Each arm of a pick robot has two carbon tubes, and each tube needs an end piece that joins it to the shoulder's hub. One design must serve all four places, so 240 a year.

Datum: the shoulder axis, and the tube's axis, which crosses it at a right angle.
- The hub's clamping faces stand 33 mm outward and 23 mm inward of the tube's axis.
- On the outer face sits a 39.96 mm spigot. The inner face is the end of a 75.96 mm spigot; at two of the four places a wider hub starts behind it, 34 mm from the tube's axis.
- Eleven M8 screws run through on a 63 mm circle, with a 6 mm dowel in the twelfth place, opposite the tube.
- Tube: 60 mm outside, ending 43.5 mm from the shoulder axis. A jig sets its position.
- Load: 265 Nm about the shoulder in work, about 600 Nm at a stop.
- A fixed wall stands 80 mm from the shoulder axis, and the arm swings past it.

A carbon tube shouldn't be drilled for a loaded joint, so it is bonded into a socket. The socket is 60.2 mm wide, for 0.1 mm of epoxy all round, and 45 mm deep. Its floor lies 0.5 mm short of the tube's end, so the jig decides the length.

The body is turned about the tube's axis from 6061. It tapers from 52 mm radius at the hub to 33 mm at the mouth, where the wall is only 2.9 mm; the metal grows toward the hub with the bending moment. Milling then cuts two flat sides, 66 mm apart, and rounds the hub to 48 mm radius, well clear of the wall.

A 40 mm bore and a 76 mm recess, 10 mm deep, take the spigots. The screws have 8.5 mm holes through solid metal. Two 3 mm holes run from the inner face into the socket for the glue.

CAD program (build123d, mm):

```python
"""Root fitting."""

import math
from build123d import *

LEAD = 0.5  # lead-in chamfers
GLUE_GAP = 0.2  # on diameter
CLOCK_D = 6
OUT_PCD = 63
OUT_PLACES = 12
OUT_PILOT = 40
TUBE_D = 60
FITTING_W = 66
ROOT_R, ROOT_HALF, ROOT_KNEE, ROOT_L, SOCKET_FLOOR = 52, 48, 50, 88, 43
ROOT_SLOPE = math.atan2(ROOT_HALF - FITTING_W / 2, ROOT_L - ROOT_KNEE)
ROOT_CONE = ROOT_KNEE - (ROOT_R - ROOT_HALF) / math.tan(ROOT_SLOPE)
GLUE_HOLES, GLUE_HOLE_D = [(62, -20), (62, 20)], 3
SHAFT_FLANGE_D = 76
SHAFT_FLANGE_T = 10
PIN_BORE = 8.5
DOWN = (Align.CENTER, Align.CENTER, Align.MAX)


def ring(diameter, count, start=0, centre=(0, 0)):
    """The points of a bolt circle."""
    turns = [math.radians(start + 360 * k / count) for k in range(count)]
    return [(centre[0] + diameter / 2 * math.cos(a), centre[1] + diameter / 2 * math.sin(a)) for a in turns]


def level(points, z):
    return [(x, y, z) for x, y in points]


def hole(points, out, diameter, depth, lead=0):
    """Holes from a face that looks along out, with a lead-in."""
    with Locations(*[Plane(origin=p, z_dir=out).location for p in points]):
        Cylinder(diameter / 2, depth, align=DOWN, mode=Mode.SUBTRACT)
        if lead:
            Cone(diameter / 2, diameter / 2 + lead, lead, align=DOWN, mode=Mode.SUBTRACT)


X = Vector(1, 0, 0)
Z = Vector(0, 0, 1)
OUT_DOWEL, *OUT_HOLES = ring(OUT_PCD, OUT_PLACES, 180)


def root_cone():
    """The root fitting's turned shape, with the socket for the carbon tube."""
    with BuildPart() as cone:
        with BuildSketch():
            Polygon((-ROOT_R, 0), (ROOT_L, 0), (ROOT_L, FITTING_W / 2), (ROOT_CONE, ROOT_R), (-ROOT_R, ROOT_R), align=None)
        revolve(axis=Axis.X)
        hole([(ROOT_L, 0, 0)], X, TUBE_D + GLUE_GAP, ROOT_L - SOCKET_FLOOR, LEAD)
    return cone.part


def d_shape(radius, length):
    """A half round with straight flanks toward +x."""
    with BuildSketch() as outline:
        Circle(radius)
        Rectangle(length, 2 * radius, align=(Align.MIN, Align.CENTER))
    return outline.sketch


half = FITTING_W / 2
with BuildPart() as root:
    add(root_cone())
    extrude(d_shape(ROOT_HALF, 2 * ROOT_L), half, both=True, mode=Mode.INTERSECT)
    hole([(0, 0, half)], Z, OUT_PILOT, FITTING_W, LEAD)
    hole([(0, 0, -half)], -Z, SHAFT_FLANGE_D, SHAFT_FLANGE_T, LEAD)
    hole(level(OUT_HOLES, half), Z, PIN_BORE, FITTING_W)
    hole(level([OUT_DOWEL], half), Z, CLOCK_D, FITTING_W)
    hole(level(GLUE_HOLES, -half), -Z, GLUE_HOLE_D, half / 2)

result = root.part
```
